A USB modem, 91 x 42 x 19 mm with 8 mm corner radii and 75 g, hangs under a flat tray. We need what holds it there. Its cable and antenna socket are on one short end, 11 mm to either side of the middle, and must stay free.

Datum: the tray's underside, in the middle of four M3 holes at 44 x 63 mm. Screws go in from below, with 5.7 mm heads. The holder slides in from the near side. Two forks on the far side, 9.8 mm wide and 2 mm deep, have round ends concentric with the holes and should stop it there.

Two foam pads on the modem, 4 mm thick, push it away from the tray with about 5 N each when squeezed to 2.7 mm. A rib crosses below, 28.7 mm under the tray, and the holder must pass it 1.3 mm lower than its final place, with the pads unsqueezed. 25 a year, no moulds.

The load is small, about 11 N from the pads and the modem's weight, so the cradle is an open frame with 2 mm walls. Sintered PA12 gives that shape in one piece without a mould. It is built on its floor.

The floor lies 21.7 mm below the tray, which leaves the pads their 2.7 mm. Its underside is at 23.7 mm, or 25 mm while sliding in, clear of the rib at 28.7 mm. A window in the floor saves material.

Four legs, 10 mm wide, rise beside the modem with 0.5 mm of play and end in 3 mm thick ears. Gussets, 3 mm wide, stiffen the corner and still leave about 2 mm to the screw heads. The far ears stop in the forks.

Thin side rails at mid-height join the legs. End stops, 10 mm wide and 8 mm high, keep the modem from sliding lengthwise and stand between the cable and the antenna socket.

The part in build123d (millimetres):

```python
"""Modem cradle. Hangs under the tray; the modem's underside is z = 0."""

from build123d import *

M3_CLEAR = 3.4
LEAD_IN, EDGE_R = 0.4, 0.6
BOLT_X, BOLT_Y, END_BOLT_X = 22, 31.5, 54.5  # from the middle of the four holes; the end bolts are not used here
PACK_R = 3
PAD_GAP = 2.7
POCKET_PLAY = 0.5
EAR_W = 9.4
EAR_T = 3
END_EARS = 116  # over both end ears, which this part does not have
MODEM = (91, 42, 19)
MODEM_R = 8
CRADLE_WALL, CRADLE_FLOOR, CRADLE_LEG_W, CRADLE_GUSSET = 2, 2, 10, (3, 6.5)
CRADLE_RAIL_Z, CRADLE_RAIL_H, CRADLE_STOP_H = 10, 2, 8
SIDE_BOLTS = [(x, y) for x in (-BOLT_X, BOLT_X) for y in (-BOLT_Y, BOLT_Y)]
BAND_BOLTS = SIDE_BOLTS + [(-END_BOLT_X, 0), (END_BOLT_X, 0)]
UP = (Align.CENTER, Align.CENTER, Align.MIN)


def bolt_holes(part):
    """The rims of the upright M3 holes, by height."""
    return part.edges().filter_by(GeomType.CIRCLE).filter_by(lambda e: abs(e.radius - M3_CLEAR / 2) < 0.01).group_by(Axis.Z)


def ears(end_ears=False):
    """Bars that end in the side ears, and only if asked in end ears too; they lie on z = 0."""
    with BuildPart() as bars:
        with BuildSketch():
            with GridLocations(2 * BOLT_X, 0, 2, 1):
                SlotCenterToCenter(2 * BOLT_Y, EAR_W, rotation=90)
            if end_ears:
                SlotOverall(END_EARS, EAR_W)
        extrude(amount=EAR_T)
        fillet(bars.edges().group_by(Axis.Z)[-1], EDGE_R)
        with Locations(*(BAND_BOLTS if end_ears else SIDE_BOLTS)):
            Cylinder(M3_CLEAR / 2, EAR_T, align=UP, mode=Mode.SUBTRACT)
        chamfer(bolt_holes(bars)[0], LEAD_IN)
    return bars.part


half, top = MODEM[1] / 2 + POCKET_PLAY, MODEM[2] + PAD_GAP
outside, stop = half + CRADLE_WALL, MODEM[0] / 2 + POCKET_PLAY
with BuildPart() as lugs:
    with Locations(Pos(0, 0, top) * Rot(180, 0, 0)):
        add(ears())
    Box(MODEM[0], 2 * outside, top, align=UP, mode=Mode.SUBTRACT)
with BuildPart() as cradle:
    with BuildSketch(Plane.YZ.offset(-BOLT_X), Plane.YZ.offset(BOLT_X)) as leg:
        with BuildLine():
            Polyline((half, -CRADLE_FLOOR), (outside, -CRADLE_FLOOR), (outside, top - EAR_T - CRADLE_GUSSET[1]), (outside + CRADLE_GUSSET[0], top - EAR_T - CRADLE_GUSSET[0]),
                     (outside + CRADLE_GUSSET[0], top), (half, top), close=True)
        make_face()
        fillet(leg.vertices().group_by(Axis.Y)[0].sort_by(Axis.X)[-1], CRADLE_FLOOR)
        mirror(about=Plane.YZ)
    extrude(amount=CRADLE_LEG_W / 2, both=True)
    fillet(cradle.faces().filter_by(Axis.X).edges().filter_by(lambda e: abs(e.center().Y) > half + 0.01 and e.center().Z < top - 0.01), EDGE_R)
    with BuildSketch():
        RectangleRounded(2 * stop, 2 * half, MODEM_R)
        Rectangle(2 * (stop + CRADLE_WALL), CRADLE_LEG_W)
        RectangleRounded(2 * BOLT_X - CRADLE_LEG_W, MODEM[1] - 2 * MODEM_R, PACK_R, mode=Mode.SUBTRACT)  # window
    extrude(amount=-CRADLE_FLOOR)
    with GridLocations(2 * stop + CRADLE_WALL, 0, 2, 1):  # end stops
        Box(CRADLE_WALL, CRADLE_LEG_W, CRADLE_STOP_H, align=UP)
    with BuildSketch(Plane.XZ.offset(half), Plane.XZ.offset(-outside)):
        with Locations((0, CRADLE_RAIL_Z + CRADLE_RAIL_H / 2)):
            SlotOverall(MODEM[0] - 2 * MODEM_R, CRADLE_RAIL_H)
    extrude(amount=CRADLE_WALL)
    add(lugs.part)

result = cradle.part
```
